Two tall doors close the back of an inspection cabinet and meet in the middle, where each needs something to shut against, a magnet to hold it and a switch to sense it. Measured from the doors' mid-height, their opening in the 1.5 mm rear wall ends 499 mm above and below; the deck lies 517 mm below and a stiff flange of the wall 581 mm above. The doors' inner edges lie 25 mm behind the wall's outside face, 2 mm either side of the centre line. Magnets on M5 studs go 250 mm below and switches with M8 x 1 barrels 250 mm above, 15 mm to each side; a person may lean on the doors with 200 N, and 40 cabinets are built a year.

A leaning person decides the section. Over about 1,090 mm, a flat strip 80 x 3 would bend by more than 100 mm under 200 N. Folded into a channel 80 wide and 30 deep, the same sheet has 31,800 mm⁴, and moves 200 x 1,090³ / (48 x 210,000 x 31,800) = 0.8 mm.

So it is a channel of 3 mm DC01, laser-cut and folded, its flanges pointing into the cabinet. The flat web faces the doors, and both shut against it.

At each end a 68 mm wide foot bends toward the wall and is welded to it. The lower foot is 6 mm above the deck. The upper one is carried past the opening to just under the wall's flange, where the sheet can't give.

Sheet of 3 mm also takes threads: two M5 for the magnets and two M8 x 1 for the switches. Each is adjusted by turning and then locked with a nut.

CAD program (OpenSCAD, mm):

```openscad
// Rear door stop.

$fn = 96;

SHEET = 1.5;  // thickness
BEND = 2;     // inside radius
CORNER = SHEET + BEND;
EAVES = 1820;
DOOR_D = 25;
DOOR_GAP = 4;
TALL_DOOR_H = 990;
REAR_DOOR_Z = 1237;
STOP_T = 3;
STOP_OVER = 12;
CATCH_X = 15;
TALL_STOP_W = 80;
REAR_STOP_D = 30;
TALL_CATCH_Z = -250;
DOOR_SWITCH_Z = 250;
eps = 0.01;

// A rectangle that stands on the x axis, with its two lower corners rounded.
module round_bottomed(w, h, r) {
    hull() {
        for (s = [-1, 1])
            translate([s * (w / 2 - r), r]) circle(r);
        translate([-w / 2, r]) square([w, h - r]);
    }
}

// Section of a folded channel, open towards +y; its inside radius is its thickness.
module channel(w, depth, t = STOP_T) {
    difference() {
        round_bottomed(w, depth, 2 * t);
        translate([0, t]) round_bottomed(w - 2 * t, depth, t);
    }
}

// A strip behind the opening, with a foot that is welded to the wall beyond each end.
module door_stop(low, top, w) {
    translate([0, STOP_T, (low + top) / 2])
        rotate([180, -90, 0])
            linear_extrude(w, center = true)
                channel(top - low + 2 * STOP_OVER, STOP_T + DOOR_D - SHEET);
}

module stop_holes(d, z) {
    for (s = [-1, 1])
        translate([s * CATCH_X, -eps, z])
            rotate([-90, 0, 0]) cylinder(d = d, h = STOP_T + 2 * eps);
}

module tall_stop(top, depth) {
    low = -TALL_DOOR_H / 2 - DOOR_GAP;
    difference() {
        union() {
            door_stop(low, top, TALL_STOP_W - 4 * STOP_T);
            translate([0, 0, low])
                linear_extrude(top - low) channel(TALL_STOP_W, depth);
        }
        stop_holes(5, TALL_CATCH_Z);
        stop_holes(8, DOOR_SWITCH_Z);  // M8 x 1
    }
}

// its head lies just under the lintel's flange, its foot just over the deck
tall_stop(EAVES - CORNER - 0.5 - STOP_OVER - REAR_DOOR_Z, REAR_STOP_D);
```
